Please design the half-wheel that drives the rubber belt of a small tracked tug. Two identical ones, joined at the wheel's middle, make a wheel 136 long. Datum is the outer end face, z inwards; the middle is at z = 68.

The belt's inside runs at radius 54. It has round ribs of radius 2.3, 28 to a turn, reaching 40 mm to each side of the middle. A 60 × 78 × 10 ball bearing sits in the end of one half, flush with the face. A fixed carrier, 60 across, and a gearbox, 57 across, stand inside.

A steel disc 2.66 thick lies on the end face. It has four 3.9 holes on radius 43.5, at 0, 90, 180 and 270 degrees, and four 6.7 holes on radius 45, midway between them. Through one disc come 45 N m. The wheel carries up to 1.6 kN, in wet grit. Quantity: 8,000 a year.

At 8,000 a year one mould pays, and one shape for both halves needs only one. Glass-filled nylon, PA6-GF30, is stiff enough for the rim and can be welded.

The rim is 4.8 thick and keeps 2.3 under the 28 notches. Draft takes the radius from 54 at the middle to 53.3 at the end, which also crowns the wheel and helps to centre the belt. A 3 mm web and eight ribs tie rim to bearing seat.

Four pegs of 6.5 enter the disc and take the torque: 45 / 0.045 / 4 = 250 N each, about 15 MPa on their flanks. Nothing else centres the driven disc, so they also carry that end of the wheel, half of 1.6 kN; the bearing carries the other. As the wheel turns, one peg may then take (1,000 + 800) / 2 = 900 N, or 900 / (6.5 × 2.5) = 55 MPa. Moist PA6-GF30 has a strength of about 100 MPa, so they hold, with a reserve of less than two. The screws in their four bosses then only clamp.

The bearing's seat is bored after moulding, 0.08 under 78 for a press fit, since a moulded bore would scatter too much.

The halves are hot-plate welded on a land 1.6 wide. It stands in a rebate 2 deep, so the bead stays below the belt.

The part in build123d (millimetres):

```python
"""Drum half."""

import math
from build123d import *

WHEEL_R = 54
NOTCHES = 28
NOTCH_R = 2.5
DRUM_L = 68  # each half
DRUM_TAPER = 0.7  # draft over a half, which also crowns the wheel
DRUM_RIM, DRUM_WEB = 4.8, 3
DRUM_FILLET, DRUM_RIB_FILLET = DRUM_WEB / 2, 0.8  # on both sides of the web, and at the ribs' roots
WELD_LAND, WELD_MELT, WELD_BEAD, WELD_TRAP = 1.6, 0.8, 0.4, 2  # each half melts down by 0.8; its bead stays in a rebate, under the notches
DRUM_SCREW_R = 43.5
DRUM_SCREWS = 4
DRUM_BOSS_D, DRUM_BOSS_H, DRUM_PILOT = 7.6, 17.5, 2.9
DRUM_PEG_R, DRUM_PEG_D, DRUM_PEG_H = 45, 6.5, 2.5  # four pegs take the torque from the disc
BEARING_D = 78
BEARING_W = 10
BEARING_LIP = 72
BEARING_PRESS = 0.08
UP = (Align.CENTER, Align.CENTER, Align.MIN)
DOWN = (Align.CENTER, Align.CENTER, Align.MAX)


def figure(points):
    """A polygon; a third number rounds that corner."""
    with BuildSketch() as flat:
        Polygon(*[p[:2] for p in points], align=None)
        for p in points:
            if len(p) > 2:
                fillet(flat.vertices().sort_by_distance((p[0], p[1], 0))[0], p[2])
    face = flat.face()
    return face if face.normal_at().Z > 0 else -face


def contour(points):
    """A closed outline; a third number reaches that point along an arc of this radius, clockwise if positive."""
    with BuildSketch() as flat:
        with BuildLine():
            for a, b in zip(points, points[1:] + points[:1]):
                RadiusArc(a[:2], b[:2], b[2]) if len(b) > 2 else Line(a[:2], b[:2])
        make_face()
    face = flat.face()
    return face if face.normal_at().Z > 0 else -face


def polar(r, degrees):
    return r * math.cos(math.radians(degrees)), r * math.sin(math.radians(degrees))


def sharp(part, edges):
    """Those of the edges at which two of the part's faces meet in a corner."""
    normals = {edge: [] for edge in edges}
    for face in part.faces():
        for edge in set(face.edges()) & set(normals):
            normals[edge].append(face.normal_at(edge @ 0.5))
    return [edge for edge, pair in normals.items() if pair[0].get_angle(pair[-1]) > 20]


DRUM_SCREW_SPOTS = [polar(DRUM_SCREW_R, 360 / DRUM_SCREWS * k) for k in range(DRUM_SCREWS)]
DRUM_PEGS = [polar(DRUM_PEG_R, 45 + 90 * k) for k in range(4)]
_BORED = (BEARING_D - BEARING_PRESS) / 2
DRUM_SEAT = [(_BORED + 0.5, 0), (_BORED, 0.5), (_BORED, BEARING_W), (BEARING_LIP / 2, BEARING_W)]
DRUM_RIM_L = DRUM_L - WELD_TRAP


def drum_moulding(welded):
    """z = 0 is the end that takes a disc. Two halves are hot-plate welded at their open ends, in nests that centre and clock them by their pegs
    and stop at the finished length; before that, the land is longer by what melts into the bead."""
    rim, seat = WHEEL_R - DRUM_RIM, BEARING_D / 2
    sleeve, land = BEARING_W + DRUM_WEB, rim + WELD_LAND
    bead = DRUM_L - WELD_LAND * WELD_MELT / (2 * WELD_BEAD)
    end = [(land, DRUM_L + WELD_MELT), (rim, DRUM_L + WELD_MELT)]
    if welded:
        end = [(land, bead), (land + WELD_BEAD, bead), (land + WELD_BEAD, DRUM_L), (rim - WELD_BEAD, DRUM_L), (rim - WELD_BEAD, bead), (rim, bead)]
    with BuildPart() as rib:
        for z, reach, thick in ((1, seat + 2, 2.8), (DRUM_RIM_L - 1, rim - 5, 1.5)):
            with BuildSketch(Plane.XY.offset(z)):
                with Locations((reach, 0)):
                    Rectangle(rim + 0.6 - reach, thick, align=(Align.MIN, Align.CENTER))
        loft(ruled=True)
    with BuildPart() as drum:
        revolve(Plane.XZ * figure([(seat - 0.3, 0), (WHEEL_R - DRUM_TAPER, 0), (WHEEL_R, DRUM_RIM_L), (land, DRUM_RIM_L), *end, (rim, DRUM_RIM_L),
                                   (rim - DRUM_TAPER, DRUM_WEB, DRUM_FILLET), (seat + DRUM_WEB, DRUM_WEB, DRUM_FILLET), (seat + DRUM_WEB - 0.2, sleeve, 1.5),
                                   (BEARING_LIP / 2 + 0.1, sleeve), (BEARING_LIP / 2, BEARING_W - 0.3), (seat - 0.5, BEARING_W - 0.3, 0.8)]), Axis.Z)
        for angle in (0, 2 * 360 / NOTCHES):  # ribs behind the bosses, and between them
            with PolarLocations(0, DRUM_SCREWS, angle):
                add(rib.part)
        fillet(sharp(drum, [e for e in drum.edges() if abs((e % 0.5).Z) > 0.99 and rim - DRUM_TAPER < math.hypot(e.center().X, e.center().Y) < rim]), DRUM_RIB_FILLET)
        with PolarLocations(WHEEL_R, NOTCHES):
            Cone(NOTCH_R + DRUM_TAPER, NOTCH_R, DRUM_RIM_L, align=UP, mode=Mode.SUBTRACT)
        with Locations([(x, y, 1) for x, y in DRUM_SCREW_SPOTS]):
            Cone(DRUM_BOSS_D / 2, DRUM_BOSS_D / 2 - 0.2, DRUM_BOSS_H - 1, align=UP)
        with Locations(DRUM_SCREW_SPOTS):
            Cone(DRUM_PILOT / 2 + 0.05, DRUM_PILOT / 2 - 0.1, DRUM_BOSS_H - 2.5, align=UP, mode=Mode.SUBTRACT)
        with Locations(DRUM_PEGS):
            Cone(DRUM_PEG_D / 2 - 0.25, DRUM_PEG_D / 2, DRUM_PEG_H, align=DOWN)
    return drum.part


welded = True

with BuildPart() as drum:
    add(drum_moulding(welded))
    revolve(Plane.XZ * contour([(0, 0), *DRUM_SEAT[:-1], (0, BEARING_W)]), Axis.Z, mode=Mode.SUBTRACT)  # the bearing's seat is bored

result = drum.part
```
